Two of these claws form the upper jaw of a loader grapple. Each presses brush and logs down, and must stop them from slipping out past its tip.

Datum is the hinge axis with the jaw shut, x forward and z up. A 50 mm sleeve passes through the claw at the datum and is welded in. A 76 mm cross tube butts against the inner face at (546, −16). Behind it a bent stiffener butts on too, reaching back to (402, 56) and (379, 7). Both ends must land fully on the claw. A 6 mm brace runs down the inner face from (558, −52) to (568, −452). The tip should end near (570, −470).

When the cylinder stalls, each claw carries up to 2.52 kN·m about the hinge, with the jaw partly open on a load, which may press square to the claw at its tip. 2,000 a year.

Thickness comes first. The moment gives 2,520,000 / 454 = 5,550 N at the tip. At the first tooth root, 296 mm above, about 57 mm of width is left: 5,550 × 296 / (12 × 57² / 6) = 253 MPa in 12 mm plate. With 8 mm it would reach about 380 MPa, past the 355 MPa yield of S355.

The claw is laser cut from one S355 plate. It is bent like a finger, with R162 outside and R130 inside. The inner radius also fills the corner under the cross tube, so the tube's whole end has plate to weld to.

Twelve saw teeth, 6 mm deep at 25 mm pitch, line the inner edge. Their steep sides face the hinge, so they catch a load that slides toward the tip. The tip has a 16 mm radius.

The hinge hole is 50.4 mm, which lets the sleeve be set true on a mandrel before welding.

CAD program (CadQuery, mm):

```python
"""Claw, drawn flat about its middle plane: origin on the hinge axis, x forward, and y up for the brief's z."""

from math import acos, atan2, cos, degrees, dist, radians, sin, tan
import cadquery as cq

CLAW_T = 12  # for the claw's share of the stalled cylinder's force
FIT = 0.4
ARM_SLOPE = 7.5
ROOT_R = 33
BEND_X, OUTER_R, INNER, INNER_R = 621, 162, (534, 7), 130
CLAW_TIP, CLAW_TIP_R = (570, -454), 16
TEETH, TOOTH_Z, TOOTH_PITCH, TOOTH_L, TOOTH_DEPTH = 12, -158, 25, 18, 6
BOSS_D = 50


def polar(centre, r, angle):
    return centre[0] + r * cos(radians(angle)), centre[1] + r * sin(radians(angle))


def heading(a, b):
    return degrees(atan2(b[1] - a[1], b[0] - a[0]))


def tangent(point, centre, r, hand):
    """Where a line from the point touches the circle; hand 1 is anticlockwise from the point."""
    return polar(centre, r, heading(centre, point) + hand * degrees(acos(r / dist(point, centre))))


crown = polar((0, 0), ROOT_R, 90 + ARM_SLOPE)
knee = (BEND_X, crown[1] + (BEND_X - crown[0]) * tan(radians(ARM_SLOPE)))
inner_tip = tangent(INNER, CLAW_TIP, CLAW_TIP_R, 1)
rake = heading(INNER, inner_tip)
plate = (
    cq.Workplane("XY")
    .moveTo(*crown)
    .threePointArc((-ROOT_R, 0), tangent(INNER, (0, 0), ROOT_R, -1))
    .lineTo(*INNER)
    .lineTo(*inner_tip)
    .threePointArc(polar(CLAW_TIP, CLAW_TIP_R, -90), tangent(knee, CLAW_TIP, CLAW_TIP_R, -1))
    .lineTo(*knee)
    .close()
    .extrude(CLAW_T / 2, both=True)
    .edges(cq.selectors.NearestToPointSelector((*INNER, 0)))
    .fillet(INNER_R)
    .edges(cq.selectors.NearestToPointSelector((*knee, 0)))
    .fillet(OUTER_R)
    .faces(">Z")
    .workplane(origin=(0, 0, 0))
    .hole(BOSS_D + FIT)
)

tooth = (
    cq.Workplane("XY")
    .polyline([(-TOOTH_L, 0), (0, -TOOTH_DEPTH), (0, TOOTH_DEPTH)])
    .close()
    .extrude(CLAW_T / 2, both=True)
    .rotate((0, 0, 0), (0, 0, 1), rake)
)
for i in range(TEETH):
    x, y = polar(INNER, INNER[1] - TOOTH_Z + i * TOOTH_PITCH, rake)
    plate = plate.cut(tooth.translate((x, y, 0)))

result = plate
```
